In a 200 mm wide chassis bay, a servo is bolted by its back to one thin wall and must be tied at its front to a 12 mm bearing plate on the opposite wall, or its pinion would bend the walls. From the servo's front face, its flat 54 mm wide side has pairs of M4 threads, 32 mm apart, at 15, 47, 79 and 111 mm to the rear; the bearing plate's end lies flush with that side, 62 to 74 mm ahead, with two M4 threads 32 mm apart on its centreline. The pinion pushes the servo's nose with 2,190 N, mostly across the width of that side and 20° out of its plane. The opposite wall stands 74 mm ahead of the servo's face, and the yearly need is four.

Both faces to be joined are flush, so a straight bar does it: 6061-T6 plate, sawn to 191.5 x 46 mm and drilled in a jig. Nothing needs bending or profiling.

The bar is 46 x 10 mm and lies with its width along the main push. In that direction it is (46 / 10)² = 21 times as stiff as through its thickness. Eight screws along the case make servo and bar work as one beam across the bay; two more reach the bearing plate.

Clearance holes let the bar settle where the gears want it. Once the screws are tight, the 4.5 mm hole between the two front ones is drilled on, 8 mm into the bearing plate, and takes a spring pin, which keeps the joint from slipping. Three 24 mm holes between the screw rows save weight where the servo's case backs the bar. Its front end stops 0.5 mm short of the wall.

The model, in FreeCAD:

```python
"""Servo bridge. Along x from the servo's front face. With the case it spans the bay, so that the pinion's force doesn't bend a side plate."""

import FreeCAD as App
import Part
from FreeCAD import Vector

CLEAR = {2.5: 2.9, 3: 3.4, 4: 4.5, 5: 5.5, 6: 6.6}
LEAD_IN = 0.5
PIN_D = 4.5
L_LENGTH = 126
L_ROW = 16  # case holes, each side of the middle
L_STATIONS = (15, 47, 79, 111)  # case holes, behind the front face
BAY = 100  # half the middle bay
BLOCK_T = 12
BRIDGE_W = 46
BRIDGE_T = 10
BRIDGE_WINDOW_D = 24


def grid(dx, dy, about=(0, 0)):
    """Points at dx and dy to each side of a middle."""
    return [(about[0] + x, about[1] + y) for x in sorted({-dx, dx}) for y in sorted({-dy, dy})]


def drill(shape, points, diameter):
    holes = [Part.makeCylinder(diameter / 2, BRIDGE_T + 2, Vector(x, y, -1)) for x, y in points]
    return shape.cut(holes)


BRIDGE_END = 2 * BAY - L_LENGTH - LEAD_IN
BRIDGE_SERVO_SCREWS = [p for back in L_STATIONS for p in grid(0, L_ROW, (-back, 0))]
BRIDGE_BLOCK_SCREWS = grid(0, L_ROW, (2 * BAY - L_LENGTH - BLOCK_T / 2, 0))
BRIDGE_PIN = (BRIDGE_BLOCK_SCREWS[0][0], 0)
BRIDGE_START = -L_STATIONS[-1] - 7
BRIDGE_WINDOWS = [(-(front + back) / 2, 0) for front, back in zip(L_STATIONS, L_STATIONS[1:])]

bridge = Part.makeBox(BRIDGE_END - BRIDGE_START, BRIDGE_W, BRIDGE_T, Vector(BRIDGE_START, -BRIDGE_W / 2, 0))
bridge = drill(bridge, BRIDGE_SERVO_SCREWS + BRIDGE_BLOCK_SCREWS, CLEAR[4])
bridge = drill(bridge, [BRIDGE_PIN], PIN_D)
bridge = drill(bridge, BRIDGE_WINDOWS, BRIDGE_WINDOW_D)

result = bridge
Part.show(result)
```
